- Lies under two upright posts of a workpiece fixture and spreads their load into a thin base plate.
- Datum: midway between the posts.
- Posts: 70 mm square profile, centred at ±345 mm. Each has four M8 threads in its end, 17.5 mm either way from its centre.
- Base plate: aluminium, 15 mm thick, 790 mm wide in the posts' direction. It is held only near its middle, 365 mm or more from the posts' centre line. The post screws come up through it.
- Load: 1.2 kN down on each post from a 500 kg payload, plus rocking when the vehicle brakes at 1.5 m/s².
- The fixture rides on a lift, so mass counts.
- Hands touch the edges.
- 100 a year.

The base plate is thin and held far from the posts, so it would twist and dish locally under each one. A bar running from post to post stiffens that line. At 20 mm thick it is (20 / 15)³ = 2.4 times as stiff as the strip of plate beneath it, even with no credit for the two acting together.

I make it 110 mm wide, 20 mm beyond the post on each side, and as long as the base plate is wide, 790 mm. It is 6061, at about a third of steel's mass.

Flat bar already has the width and thickness, so the work is a saw cut, eight 9 mm holes drilled in a jig, and a chamfer for the hands. A plain sawn bar would have edges sharp enough to cut, so all outer edges are chamfered 0.4 mm x 45°. The holes are plain clearance holes: the screws pass from under the base plate straight into the posts and clamp all three parts. It is anodised.

The part in CadQuery (millimetres):

```python
"""Foot bar."""

import cadquery as cq

CLEAR = {3: 3.4, 4: 4.5, 5: 5.5, 6: 6.6, 8: 9, 10: 11, 12: 13.5}
BASE_W = 790
PLATE_T, BAR_W = 20, 110
EDGE_BREAK = 0.4  # x 45 degrees, on all outer edges, for the hands
STAND_Y = 345
STAND = 70
PORTS = [(x, y) for x in (-STAND / 4, STAND / 4) for y in (-STAND / 4, STAND / 4)]

BAR_PORTS = [(x, side * STAND_Y + y) for side in (-1, 1) for x, y in PORTS]

bar = (
    cq.Workplane("XY")
    .box(BAR_W, BASE_W, PLATE_T, centered=(True, True, False))
    .edges()
    .chamfer(EDGE_BREAK)
    .faces(">Z")
    .workplane(origin=(0, 0, 0))
    .pushPoints(BAR_PORTS)
    .hole(CLEAR[8])
)

result = bar
```
